- One of two facing handles that fold into the top of a wafer cassette and, raised, form a single grip for one gloved hand.
- Datum: the hinge axis, at the middle of its length.
- Hinge: two 3 mm pins crossing channels that run from 38 to 49 mm either side of the middle.
- Folded, the handle points outward. The recess floor lies 4.3 mm below the axis, the next cassette 4.7 mm above it. Ribs beside the channels end 35 mm out; screw blocks begin at 64 mm.
- The facing handle's axis is 60 mm away; the two grips must touch when raised.
- Load: 260 N along the legs, should one handle take it all.
- Needed: 1,000 a year. Bare or gloved hands, water wash at up to 70 °C.

Between floor and stacking face there are 9 mm, so I make the handle 8 mm thick throughout and mill it from 6061-T6 plate. It is then tumbled and anodised.

The legs are 10 mm wide, with 0.5 mm of play on each side in their channels. Their heels are rounded to 4 mm about the pin: a square corner would stand 5.7 mm from the axis and strike the floor at 4.3 mm. The eyes are 3.2 mm, free on the 3 mm pins.

A reach of 58 mm stops 6 mm short of the screw blocks. Raised, the handle leans 28° past upright to meet its partner. Four finger hollows at 18 mm pitch fit the 77 mm between the legs, and the edges are rounded to 2 mm for the hand.

With 260 N at mid-grip, 130 N × 43.5 mm over at least 120 mm³ gives at most 47 MPa, a fraction of the yield stress.

The part in FreeCAD (millimetres):

```python
"""Handle. The hinge is the y axis."""

import math

import FreeCAD as App
import Part
from FreeCAD import Vector

BRIDGE_W = 106
RIM_T = 4
RIB_W = 17
RIB_Y = 29.5
HANDLE_T, HANDLE_REACH, HANDLE_R, HANDLE_EDGE = 8, 58, 10, 2
SIDE_PLAY = 0.5
HANDLE_OUT = BRIDGE_W / 2 - RIM_T - SIDE_PLAY
HANDLE_IN = RIB_Y + RIB_W / 2 + SIDE_PLAY
GRIP_W = 10
FINGERS, FINGER_PITCH, SCALLOP, SCALLOP_R = 4, 18, 3, 7  # finger scallops
HINGE_EYE = 3.2


def fillet_polyline(points, radius):
    points = [Vector(x, y, -HANDLE_T / 2) for x, y in points]
    edges = []
    start = points[0]
    for before, corner, after in zip(points, points[1:], points[2:]):
        u = (before - corner).normalize()
        v = (after - corner).normalize()
        half = u.getAngle(v) / 2
        arc_start = corner + u * (radius / math.tan(half))
        arc_mid = corner + (u + v).normalize() * (radius / math.sin(half) - radius)
        arc_end = corner + v * (radius / math.tan(half))
        edges.append(Part.LineSegment(start, arc_start).toShape())
        edges.append(Part.Arc(arc_start, arc_mid, arc_end).toShape())
        start = arc_end
    edges.append(Part.LineSegment(start, points[-1]).toShape())
    return edges


def handle_outline():
    hollow = HANDLE_REACH - GRIP_W
    wave = [(hollow - SCALLOP * (i % 2), (i + 1 - FINGERS) * FINGER_PITCH / 2) for i in range(2 * FINGERS - 1)]
    heel = -HANDLE_T / 2
    outer = fillet_polyline([(heel, -HANDLE_OUT), (HANDLE_REACH, -HANDLE_OUT), (HANDLE_REACH, HANDLE_OUT),
                             (heel, HANDLE_OUT)], HANDLE_R)
    inner = fillet_polyline([(heel, HANDLE_IN), (hollow, HANDLE_IN), *reversed(wave), (hollow, -HANDLE_IN),
                             (heel, -HANDLE_IN)], SCALLOP_R)
    z = -HANDLE_T / 2
    end = Part.LineSegment(Vector(heel, HANDLE_OUT, z), Vector(heel, HANDLE_IN, z)).toShape()
    start = Part.LineSegment(Vector(heel, -HANDLE_IN, z), Vector(heel, -HANDLE_OUT, z)).toShape()
    return Part.Face(Part.Wire(outer + [end] + inner + [start]))


outline = handle_outline()
handle = outline.extrude(Vector(0, 0, HANDLE_T))
rims = [e for e in handle.Edges if e.BoundBox.ZLength < 0.01 and e.CenterOfMass.x > 0]
handle = handle.makeFillet(HANDLE_EDGE, rims)

# round heels
r = HANDLE_T / 2
top, bottom = Vector(0, -BRIDGE_W, r), Vector(0, -BRIDGE_W, -r)
corners = Part.makePolygon([top, Vector(-HANDLE_T, -BRIDGE_W, r), Vector(-HANDLE_T, -BRIDGE_W, -r), bottom])
arc = Part.Arc(bottom, Vector(-r, -BRIDGE_W, 0), top).toShape()
heel_waste = Part.Face(Part.Wire(corners.Edges + [arc]))
handle = handle.cut(heel_waste.extrude(Vector(0, 2 * BRIDGE_W, 0)))

handle = handle.cut(Part.makeCylinder(HINGE_EYE / 2, 2 * BRIDGE_W, Vector(0, -BRIDGE_W, 0), Vector(0, 1, 0)))

result = handle.removeSplitter()
Part.show(result)
```
